Hold an angle encoder behind a tilting shaft, in line with it, so that a flexible coupling can join the two.

Four standoffs with M4 threads end in one plane, at the corners of a 36 mm square centred on the shaft. The encoder weighs 95 g and is 40 mm in diameter. It has a 20 mm pilot, 5 high, and three M3 threads, 6 deep, on a 30 mm circle. It sits on the far side of your part and points its shaft back toward the standoffs. That shaft is 20 long from the encoder's face and must enter the coupling by 8; the coupling's end lies 9 short of the standoffs' plane.

Apart from the encoder's weight there is only the coupling's slight pull. Clean indoor air. We need five a year.

The lengths settle the thickness. The encoder's shaft is 20 mm long and must enter the coupling by 8, so 12 mm remain outside it. Nine of these lie before the standoffs' plane, which leaves 3 mm for the plate. In 6061 that is ample for a 95 g encoder.

It is laser cut flat, a 48 mm square with 6 mm corners. The 20.2 mm centre hole takes the pilot and centres the encoder; the pilot stands 2 mm through. Three 3.4 mm holes on the 30 mm circle pass the M3 screws.

Four 4.5 mm holes match the standoffs, 6 mm in from the edges. Their half millimetre of play lets the encoder be moved into line before the screws are tightened, and the coupling takes what is left.

The model, in FreeCAD:

```python
"""Encoder plate."""

import math
import FreeCAD as App
import Part
from FreeCAD import Vector

CLEAR = {3: 3.4, 4: 4.5, 5: 5.5, 6: 6.6}  # clearance holes
STANDOFF_SQUARE = 36
PLATE_W, PLATE_T, PLATE_R = 48, 3, 6
ENCODER_PILOT = 20
ENCODER_PCD = 30
ENCODER_HOLES = [(ENCODER_PCD / 2 * math.cos(math.radians(a)), ENCODER_PCD / 2 * math.sin(math.radians(a))) for a in (0, 120, 240)]
PILOT_HOLE = ENCODER_PILOT + 0.2


def encoder_face_holes():
    holes = [Part.makeCylinder(PILOT_HOLE / 2, PLATE_T + 2, Vector(0, 0, -1))]
    for x, y in ENCODER_HOLES:
        holes.append(Part.makeCylinder(CLEAR[3] / 2, PLATE_T + 2, Vector(x, y, -1)))
    return holes


STANDOFFS = [(x * STANDOFF_SQUARE / 2, y * STANDOFF_SQUARE / 2) for x in (-1, 1) for y in (-1, 1)]

plate = Part.makeBox(PLATE_W, PLATE_W, PLATE_T, Vector(-PLATE_W / 2, -PLATE_W / 2, 0))
corners = [e for e in plate.Edges if e.BoundBox.ZLength > PLATE_T / 2]
plate = plate.makeFillet(PLATE_R, corners)

standoff_holes = [Part.makeCylinder(CLEAR[4] / 2, PLATE_T + 2, Vector(x, y, -1)) for x, y in STANDOFFS]
plate = plate.cut(encoder_face_holes() + standoff_holes)

result = plate
Part.show(result)
```
